- Carries two toothed pulleys, turning as one, between two belts in a robot's forearm.
- Datum: the inner face of the inner bearing; distances run outward.
- Bearings: two of 8 × 19 × 6 mm, at 0 to 6 and 13 to 19 mm. Their inner rings are 11.5 mm outside.
- Pulleys: bore 8 mm, cross-drilled 3 mm for spring pins. Tooth centres and pin holes lie at 25 mm (60 teeth) and 37 mm (18 teeth). The first hub starts at 19 mm.
- Room: 3 mm behind the datum; a cover at 44 mm.
- Peak load: 1.4 N m, reversing. The outer belt pulls 200 N, the inner one 70 N the opposite way.
- The shaft must not move endways.
- 400 a year.

A slim turned shaft in C45 is enough; the bearings fix its diameter at 8 mm. It is ground for their fit.

A head of 11 mm, 1.5 mm thick, rests on the inner bearing's inner ring. It is smaller than the ring's 11.5 mm, so it cannot touch anything that stands still. The first pulley's hub bears on the other bearing, so head and pinned hub hold the shaft endways without a clip groove.

Two 3 mm cross holes, at 25 and 37 mm, take the spring pins. The first is the weakest section. The outer belt bends it with 200 × 12 = 2,400 N mm, and about 18 mm³ of section modulus remains, which gives 130 MPa at peak. C45 yields at more than twice that. But the shaft turns while the belts' pull stands still, so the bending reverses at every turn, and fatigue decides. On the full section's 50 mm³ the bending is 2,400 / 50 = 48 MPa; the edge of the hole raises that about fourfold, to 190 MPa, and the torque brings it to some 210 MPa. C45 bears about 250 MPa of reversed bending without end, so the shaft holds at peak, with only a fifth in hand. The plain end stops at 43 mm, 1 mm short of the cover, and is chamfered to enter bearings and pulleys.

CAD program (CadQuery, mm):

```python
"""Idler shaft."""

import cadquery as cq

LEAD = 0.5  # lead-in chamfer of bores and spigots

SHAFT_D = 8
PIN = (3, 12)  # the spring pins that carry the pulleys' torque: diameter and length

IDLER_PINS = (25, 37)

pin_holes = (
    cq.Workplane("YZ")
    .pushPoints([(0, z) for z in IDLER_PINS])
    .circle(PIN[0] / 2)
    .extrude(SHAFT_D, both=True)
)

result = (
    cq.Workplane("XY")
    .circle(SHAFT_D / 2)
    .extrude(43)
    .faces(">Z")
    .edges()
    .chamfer(LEAD)
    .union(cq.Workplane("XY").circle(11 / 2).extrude(-1.5))
    .cut(pin_holes)
)
```
